Dusty air rises at about 7 m/s from a robot's floor slot into its removable bin, and this part keeps it from leaking where the two meet, at a suction of about 300 Pa. Take the slot's centre on the well floor as the datum. A neck with a bore of 40 x 6 mm ends flush there, in a floor opening of 44.6 x 10.6 mm, and the bin's inlet of 40.6 x 6.6 mm comes down to 2.7 mm above it, where the bin's feet stop it. The bin is lifted out after most runs and may be pushed up by no more than 3 N. A year's need is 200,000.

A soft ring that stays in the well does this without any fit between bin and neck. It is polyether foam with an adhesive face, cut on a steel-rule die.

The foam is 4 mm thick and is squeezed to 2.7 mm, by a third, so it still seals if the gap varies by a few tenths. At that squeeze it pushes back with about 4 kPa. Over 650 mm² that is 2.6 N, within the 3 N allowed.

The hole is 40.6 x 6.6 mm, like the bin's inlet, so no foam edge stands in the stream to catch hair. The ring is 6 mm wide. That covers the gap between neck and floor, and leaves 4 mm all round to stick to the floor.

The part in CadQuery (millimetres):

```python
"""Slot seal. The well floor is z = 0, and the slot's centre lies at x = 0, y = -25."""

import cadquery as cq

SLOT_Y, SLOT_L, SLOT_W = -25, 40, 6  # the throat
SEAL_T = 4
SEAL_W = 6
NECK_STEP = 0.3


def slot_block(grow):
    return (
        cq.Workplane("XY", origin=(0, SLOT_Y, 0))
        .rect(SLOT_L + 2 * grow, SLOT_W + 2 * grow)
        .extrude(SEAL_T)
        .edges("|Z")
        .fillet(2.5 + grow)
    )


def make_slot_seal():
    return slot_block(SEAL_W + NECK_STEP).cut(slot_block(NECK_STEP))


result = make_slot_seal()
```
